- A hidden bracket that holds painted sheet covers on a machine frame. It is welded to the cover's back, and screwed to the frame.
- Datum: the line where the cover's back meets the frame's surface, at right angles.
- Frame: two M6 tapped holes, 30 mm apart and 22 mm from the cover's back. Screws with 10.5 mm heads go in square to the frame.
- In some places it reaches through an opening 70 mm wide and 12 mm high in an upright strip, 11 to 15 mm in from the cover.
- Worst load: allow 7 kg for a cover on a moving part, shaken at 2.75 g when the drives stop it from 1333 mm/s in 33 mm. Its centre of mass is 155 mm above the frame and 185 mm in front of its back. The cover's edge stands on the frame, but one bracket alone keeps it from sliding and tipping.
- 6000 a year.

One simple angle serves all the places. It is laser-cut from 4 mm S235 and folded once, which needs no special tool even for 6000 a year, and this steel folds and welds well.

Both legs are 34 mm long and the piece is 60 mm wide, so its foot passes the 70 mm opening with 5 mm to spare on each side. The holes are 6.6 mm, which lets a cover shift a little before it is tightened. At 22 mm from the face, the screw heads stay clear of the bend and a key has room beside the upright leg.

The shaken cover pulls with 7 x 9.81 x 2.75 = 189 N, 155 mm up. Thrown back over the foot, it tips with 189 x 0.155 = 29.3 Nm, and its weight holds back only 69 x 0.185 = 12.8 Nm. The bracket must take the other 16.5 Nm. In 3 mm DC01 that would be 183 MPa at the bend, and this steel may yield from 140 MPa, so the bracket could bend when a moving cover is braked hard.

The 4 mm sheet brings this down to 103 MPa at the bend and 132 MPa across the holes, against a yield of 235 MPa for S235.

The model, in CadQuery:

```python
"""Cover tab."""

import cadquery as cq

BOTH = (1, -1)
TAB_T = 4  # S235; 3 mm DC01 could bend under a shaken cover
TAB_W, TAB_LEG, TAB_HOLE = 60, 34, 22
OUTER = TAB_T * 2  # the rolled corner's outer radius
HOLE = 6.6  # M6 clearance

result = (
    cq.Workplane("YZ")
    .moveTo(-TAB_LEG, 0)
    .lineTo(-OUTER, 0)
    .tangentArcPoint((0, OUTER), relative=False)
    .lineTo(0, TAB_LEG)
    .lineTo(-TAB_T, TAB_LEG)
    .lineTo(-TAB_T, OUTER)
    .tangentArcPoint((-OUTER, TAB_T), relative=False)
    .lineTo(-TAB_LEG, TAB_T)
    .close()
    .extrude(TAB_W / 2, both=True)
    # Clearance holes
    .copyWorkplane(cq.Workplane("XY", origin=(0, 0, TAB_T)))
    .pushPoints([(s * 15, -TAB_HOLE) for s in BOTH])
    .hole(HOLE)
)
```
